In a vehicle's wheel hub, a motor shaft must drive the first planetary stage at 5:1. The fixed ring has 72 teeth of module 1.25; three 27-tooth planets, 12.5 mm wide, run 28.1 mm from the axis. Count stations from the motor shaft's end face, positive into the shaft: the planets lie between −16 and −3.3 mm. The shaft's bore has a 0.5 mm chamfer at its mouth and is relieved to 12.2 mm for the first 22 mm, where the shaft is 20 mm in diameter, then 12.0 mm to a depth of 46, in a body 25 mm in diameter. A hardened button of the next stage may rub on this part's free end. Peak torque is 7.6 Nm at up to 3,000 rpm, in grease. It must be removable for repair. One hundred a year.

A 5:1 stage with a fixed 72-tooth ring needs 72 / 4 = 18 teeth, 25 mm over the tips. Gear and stem are one piece, so no key or screw has to fit inside a 12 mm bore.

The stem is 42 mm long and ground to 12.04 mm. It passes freely through the relief and grips over the last 20 mm. At nominal size the pressure is about 270 MPa, which holds roughly 140 Nm at a friction of 0.12; a tenth of that would still carry 7.6 Nm.

The teeth are 13 mm long and cover the planets. Between them and the shaft is a 16 mm neck, 3 mm long, where a puller can grip. At the same friction it takes 270 × π × 12 × 20 × 0.12, about 24 kN, to draw the stem out. Two or three claws thin enough for the neck could snap under that, so the puller needs a split ring of hardened steel that bears all round behind the teeth. It must brace on the shaft itself: through the shaft's ball bearings, the pull would ruin them. Inside the motor there is no room for that: the gear is solid, and beside its neck only a 2 mm rim of the shaft's face lies free, behind the split ring. So the shaft must come out first, with the gear on it; the shaft's seal, too narrow for the teeth, is cut away and renewed. On the bench, a second split ring goes round the 20 mm journal, against only the inner ring of the front bearing, which rests on the shaft's shoulder. Screws then force the two split rings apart, and the balls carry none of the pull.

Each planet takes 7.6 / 0.01125 / 3 = 225 N, about 50 MPa at the root. Case-hardening is there for wear, on the flanks and on the end face that meets the button. The blank is turned and hobbed first, and the stem ground last.

CAD program (FreeCAD, mm):

```python
"""Input sun. Its stem is pressed into the motor shaft; a puller grips it behind the teeth.

z runs along the axis into the shaft, whose end face, the brief's datum, lies at z = 4.
"""

import math
import FreeCAD as App
import Part
from FreeCAD import Vector

PRESS = 0.04
LEAD_IN = 0.5
MODULE = 1.25
SUN_TEETH = 18
BACKLASH = 0.1
INPUT_STAGE = -12
INPUT_STEM = (12, 42)
STEM_ROOT = 0.4
PULLER_NECK = (16, 3)
SPINDLE_WALL_AT = (4, 26)
UP = Vector(0, 0, 1)


def sin(degrees):
    return math.sin(math.radians(degrees))


def cos(degrees):
    return math.cos(math.radians(degrees))


def half_section(outline):
    """The face to revolve about z, from (diameter, z) corners; a third number chamfers that corner."""
    plain = [Vector(p[0] / 2, 0, p[1]) for p in outline]
    points = []
    for k, (p, corner) in enumerate(zip(outline, plain)):
        ends = (plain[k - 1], plain[(k + 1) % len(plain)])
        points += [corner + (end - corner).normalize() * p[2] for end in ends] if len(p) > 2 else [corner]
    return Part.Face(Part.makePolygon(points + [points[0]]))


def tooth_points(module, teeth, thinning, tip, root):
    """(radius, angle) of the foot, the start of the involute, its middle and its tip on one 20 degree flank."""
    pitch = module * teeth / 2
    base = pitch * cos(20)
    involute = lambda r: math.sqrt((r / base) ** 2 - 1) - math.acos(base / r)
    half = lambda r: math.degrees((math.pi * module / 2 - thinning) / (2 * pitch) + involute(pitch) - involute(r))
    low, high = pitch - root * module, pitch + tip * module
    start = max(low, base)
    return [(low, half(start)), *((r, half(r)) for r in (start, (start + high) / 2, high))]


def gear_outline(module, teeth, thinning, tip=1, root=1.25):
    """A spur gear's face, with a tooth on +x."""
    foot, start, middle, top = tooth_points(module, teeth, thinning, tip, root)
    edges = []
    for k in range(teeth):
        at = lambda p, side, k=k: Vector(p[0] * cos(k * 360 / teeth + side * p[1]), p[0] * sin(k * 360 / teeth + side * p[1]), 0)
        if start[0] > foot[0]:
            edges.append(Part.LineSegment(at(foot, -1), at(start, -1)).toShape())
        edges.append(Part.Arc(at(start, -1), at(middle, -1), at(top, -1)).toShape())
        edges.append(Part.Arc(at(top, -1), at(top, 0), at(top, 1)).toShape())
        edges.append(Part.Arc(at(top, 1), at(middle, 1), at(start, 1)).toShape())
        if start[0] > foot[0]:
            edges.append(Part.LineSegment(at(start, 1), at(foot, 1)).toShape())
        edges.append(Part.Arc(at(foot, 1), at(foot, 0, k + 0.5), at(foot, -1, k + 1)).toShape())
    return Part.Face(Part.Wire(edges))


INPUT_SUN_AT = (INPUT_STAGE, SPINDLE_WALL_AT[0] - PULLER_NECK[1])

(z0, z1), d, root = INPUT_SUN_AT, INPUT_STEM[0] + PRESS, SPINDLE_WALL_AT[0]
gear = gear_outline(MODULE, SUN_TEETH, BACKLASH).translated(UP * z0).extrude(UP * (z1 - z0))
stem = half_section([(0, z1), (PULLER_NECK[0] + 2 * LEAD_IN, z1), (PULLER_NECK[0], z1 + LEAD_IN), (PULLER_NECK[0], root), (d, root, STEM_ROOT),
                     (d, root + INPUT_STEM[1], LEAD_IN), (0, root + INPUT_STEM[1])]).revolve(Vector(0, 0, 0), UP, 360)

result = gear.fuse(stem).removeSplitter()
Part.show(result)
```
